- Job: carries the torque of a robot joint from the gear's flexspline to the output flange, inside the output bearing.
- Datum: rear face of the bearing's inner ring, z toward the output.
- Inner ring: bore 50, z 0 to 13, 64 mm across. The flange clamps its front face, and the flange's 50 mm pilot fills the bore down to z 9.
- Flange: eight M5 x 25 screws on a 40 mm circle, the first at 22.5°, their tips at z 2.5; four 5 m6 x 16 pins on a 42 mm circle at 0, 90, 180 and 270°, their far ends at z 17.8.
- Flexspline: boss 40 mm across, front face at z -2, with a 0.2 mm friction shim on it; eight M5 on a 27 mm circle from 0°. Outside the boss its thin wall lies at z -4.5.
- Cable tube: 17 mm outside, 15 inside, pressed in from behind; its end must stand at z 8.
- Torque 204 N m at peak.
- Keep half a thread's diameter of metal beside each thread.
- 3,000 a year.

Twenty holes must fit between a 17 mm tube and a 50 mm bearing, so I use steel, 42CrMo4, turned in two chuckings, then drilled, tapped and reamed.

A 60 mm collar, 3 mm thick, backs the bearing's ring. The seat ends at z 8.8, 0.2 mm short of the flange's pilot, so the screws clamp the ring and not the hub. Friction on the ring then holds 8 x 7 kN x 0.15 x 27 mm = 227 N m, over the 204 N m peak.

Behind, a 40 mm recess centres the flexspline. Its rim stops 0.5 mm short of the thin wall. With the friction shim at 0.4, those screws hold 8 x 7 kN x 0.4 x 13.5 mm = 302 N m.

Pins and flexspline threads share the same rays. The 27 mm circle leaves 2.5 mm of steel from thread to pin and from thread to tube, which is half of M5. The pin holes are reamed 7 mm deep. A 0.8 mm lip at the front stops the tube at z 8.

Run right through, the flange's threads would miss the half-diameter rule at their rear ends: from z -1.8 to -4 they would lie half open in the recess's wall and cut eight notches, 5 mm wide, into the rim that centres the flexspline. So these eight holes are blind: threaded 7 mm deep, to z 1.8, and drilled 8.6 mm deep, which still takes the screws' tips at z 2.5. That leaves 3.6 mm of steel from thread to recess, and 0.7 mm ahead of the drill's point.

The part in build123d (millimetres):

```python
"""Large output hub. The bearing slides on (h5) and is clamped; a rim centres the flexspline, and a lip stops the cable tube.

Each thread keeps half its diameter of steel to the pressed pins and to the tube's bore.
Here z starts where the joint's two axes cross; the brief's datum, the rear face of the bearing's inner ring, lies at z 40.5."""

from math import cos, radians, sin
from types import SimpleNamespace
from build123d import *

PITCH = {5: 0.8}
PILOT = 0.02
LEAD_IN = 0.3
BAND = 10
SHIM = 0.2
SHOULDER_W = 5
LIP = 0.8
BOARD_T = 1.6
MAGNET_T = 2
AIR_GAP = 0.5
HEAD_T = 1
ENCODER_HUB_L = 5
STAR_GAP = 4.4
STAR_T = 1.5
NUT_T = 2
WASHER_T = 0.5
NOTCH_W = 3
NOTCH_DEPTH = 1.2
PIN_R = 29


def polar(radius, angle):
    return radius * cos(radians(angle)), radius * sin(radians(angle))


def joint_sizes(**given):
    """A joint's sizes. z runs along its axis to the output and x along the branch, from where the two axes cross."""
    j = SimpleNamespace(**given)
    j.r, j.branch_r = j.d / 2, j.d / 2 - 0.5
    j.face = j.nose + BAND  # of the output flange
    j.throat = j.seat - 2 * SHOULDER_W
    j.web = j.nose - j.web_t  # back of the housing's front wall
    j.roller_top = j.web + 1.5
    j.roller_z = j.roller_top - j.roller[2]
    j.hub_top = j.roller_top - j.flange_pilot - 0.2  # short of the flange, so that the screws clamp the bearing's ring
    j.collar_z = j.roller_z - j.collar_t
    j.boss_z = j.collar_z + 1  # output face of the flexspline
    j.gear_z = j.boss_z - j.cup_l  # motor side of the circular spline
    j.split = j.gear_z + j.spline_pilot  # where the two carriers meet
    j.spline_top, j.cup_room = j.gear_z + j.spline_w, j.cup_d / 2 + 1.5
    j.ledge_top, j.land_z = j.spline_top + 2 * j.spline_screw[0], j.collar_z - 1  # the bearing carrier is hollowed between these
    j.heads_r, j.heads_z = j.spline_d / 2 - 0.15, j.gear_z - j.spline_screw[0] - 0.5  # the groove for the spline screws' heads
    j.shaft_top = j.spline_top + 6.5
    j.key_z = (j.gear_z + j.shaft_top) / 2
    j.front_z = j.gear_z - j.input_seal[2] - 1 - j.ball[2]  # back of the front bearing
    j.rotor_top = j.front_z - 1.5
    j.stack_top = j.rotor_top - 2
    j.stack_z = j.stack_top - j.stack
    j.floor = j.stack_top + j.winding + 1  # of the motor's room
    j.rear_top = j.stack_z - 3  # front of the rear bearing
    j.plate_z = j.stack_z - j.winding - 1  # rear face of the motor carrier
    j.tail_z = j.rear_top - j.ball[2]
    j.lip_z = j.tail_z - 1  # back of the lip that holds the rear bearing
    j.back_z = j.lip_z - j.nut_well  # back of the rear plate
    j.star_z = j.back_z - STAR_GAP - STAR_T
    j.washer_z = j.star_z + STAR_T
    j.nut_z = j.washer_z + WASHER_T + j.discs * j.disc[2] + j.cone
    j.thread_z, j.thread_top = j.washer_z + 0.2, j.nut_z + NUT_T + 0.4  # of the brake hub
    j.notch_r = (j.hub_d + NOTCH_W) / 2 - NOTCH_DEPTH
    j.tail_ball_z = j.lip_z - 7  # back of the cable tube's bearing
    j.shaft_z = j.tail_ball_z + j.tail_ball[2] + 0.2
    j.board_z = j.back_z - j.board_pillar
    j.board_top = j.board_z - BOARD_T
    j.magnet_z = j.board_z + HEAD_T + AIR_GAP  # face of the motor's encoder ring
    j.ring_z = j.board_top - HEAD_T - AIR_GAP - MAGNET_T  # back of the output's encoder ring
    j.encoder_z = j.ring_z - ENCODER_HUB_L
    j.tube_z, j.tube_top = j.encoder_z + LIP, j.hub_top - LIP
    j.boss_foot = j.back_z - j.cap_pillar  # where the cap's bosses stand on the pillars
    j.cap_seat = j.boss_foot - 2.2
    j.end_d, j.nut_d = j.ball[0] - 1, j.hub_d + 7
    j.groove_w = j.circlip[1] + 0.1
    j.shaft_end = j.shaft_top + j.groove_w + 1.2 + j.tube_seal[2]
    j.pillars = [polar(j.pillar_r, a) for a in j.pillar_angles]
    j.posts = [polar(j.post_r, a) for a in j.post_angles]  # the board's pillars, as the board sees them
    j.dowel = polar(j.tie_r, 180 - 180 / j.ties)
    j.drive_pins = [polar(j.drive_r, a) for a in j.drive_angles]
    j.flange_screws = [polar(j.flange_r, a) for a in [(k + 0.5) * 360 / j.bolts for k in range(j.bolts)] if a not in j.drive_angles]
    j.port = Plane((j.branch, 0, 0), x_dir=(0, 0, 1), z_dir=(1, 0, 0)).location
    j.plug = Pos(j.branch - 3.5, 0, -j.branch_r) * Rot(180, 0, 0)
    j.brake = Rot(0, 0, j.brake_angle) * Pos(PIN_R, 0, j.back_z) * Rot(180, 0, 0)
    j.board = Pos(0, 0, j.board_z) * Rot(180, 0, 0)
    return j


LARGE = joint_sizes(
    name="Large", d=117, nose=61, branch=67, seam=50.5, cap=84, blend=2.5, bead_w=9, cap_edge=6, plain=13, plug_m=4,
    pillar_r=49, pillar_angles=(45, 135, 225, 315), pillar_m=3,
    wall=3.5, cap_wall=2.5, web_t=9, neck_d=113, seat=106, necks=18, neck_screw=(3, 10), dish=3, flange_root=1.5,
    roller=(50, 80, 13), output_seal=(60, 72, 7), collar_t=3, tube=(17, 15), tube_seal=(17, 22, 3), tail_ball=(17, 23, 4),
    bolts=8, flange_r=20, flange_screw=(5, 25), boss_r=13.5, boss_screw=(5, 12),
    flange_pilot=4, drive_pin=(5, 16, 7), pin_play=PILOT, drive_r=21, drive_angles=(0, 90, 180, 270), key=(3, 10, 1.8),
    gear=25, spline_d=85, spline_w=10, spline_pilot=5, spline_r=37.5, splines=12, spline_screw=(4, 16),
    cup_d=63.5, cup_l=32, boss_d=40, boss_t=4, carrier_d=105, tie_r=48, ties=10, tie_screw=(4, 55), front_t=8.5,
    stator_d=85, gap_d=63, rotor_bore=51, stack=23, winding=5.5, rim=2.2, ball=(25, 37, 7), input_seal=(25, 33, 4),
    flat=45, brake_angle=90, bracket_screw=(3, 16), board_r=53.5, board_pillar=11, cap_pillar=34, stud=10, nut_well=1,
    post_r=47.5, post_angles=(150, 210, 330, 30), bundle=3.8,
    hub_d=30, disc=(30.5, 46.5, 0.6), discs=3, cone=0.55, circlip=(22.9, 1.2, 3, 4.4), bush=(13, 21, 1), rotor_holes=8,
    plugs={"J1": (24, -15.5), "J2": (-41, -11), "J3": (28, 8.5), "J4": (24, -28), "J5": (-31.5, -11), "J6": (39, -5), "J7": (-48, 10)},
    power={"J1": (3, 0), "J2": (3, 90), "J5": (2, 90)}, plug_h=16.5)
DOWN = (Align.CENTER, Align.CENTER, Align.MAX)


def half_section(*corners):
    """Half the section of a round piece, from (radius, z) corners; a third number chamfers that corner."""
    points = []
    for k, (r, z, *size) in enumerate(corners):
        here = Vector(r, z)
        beside = (corners[k - 1], corners[(k + 1) % len(corners)])
        points += [here + (Vector(*b[:2]) - here).normalized() * size[0] for b in beside] if size else [here]
    with BuildSketch(Plane.XZ) as section:
        with BuildLine():
            Polyline(*points, close=True)
        make_face()
    return section.sketch


def circle_of(radius, count, z=0, stagger=0):
    """Places on a bolt circle; stagger turns them by that share of a step."""
    return [Rot(0, 0, (k + stagger) * 360 / count) * Pos(radius, 0, z) for k in range(count)]


def drilled(places, d, depth):
    with Locations(*places):
        Cylinder(d / 2, depth, align=DOWN, mode=Mode.SUBTRACT)


def tapped(places, m, depth):
    """Blind threads, drilled two pitches deeper than the tap goes."""
    drilled(places, m, depth)
    drilled(places, m - PITCH[m], depth + 2 * PITCH[m])


def reamed(places, d, depth):
    """Blind H7 holes; the drill goes a little deeper."""
    drilled(places, d, depth)
    drilled(places, d - 0.2, depth + 0.6)


L = LARGE
j = L

bore, lip, seat, collar, recess = j.tube[0] / 2, j.tube[1] / 2, j.roller[0] / 2, j.output_seal[0] / 2, j.boss_d / 2
rim, rim_z = (recess + collar) / 2, j.boss_z - 2
with BuildPart() as hub:
    revolve(half_section((bore, j.boss_z + SHIM, LEAD_IN), (recess, j.boss_z + SHIM), (recess, rim_z, LEAD_IN), (rim, rim_z),
                         (rim + 1, j.collar_z), (collar, j.collar_z), (collar, j.roller_z), (seat, j.roller_z), (seat, j.hub_top, 0.5),
                         (lip, j.hub_top, LEAD_IN), (lip, j.tube_top), (bore, j.tube_top)))
    tapped([Pos(x, y, j.hub_top) for x, y in j.flange_screws], j.flange_screw[0], 7)  # they end short of the recess, whose wall stays whole
    drilled(circle_of(j.boss_r, j.bolts, j.hub_top), j.boss_screw[0], j.hub_top - rim_z)
    reamed([Pos(x, y, j.hub_top) for x, y in j.drive_pins], j.drive_pin[0], j.drive_pin[2])

result = hub.part
```
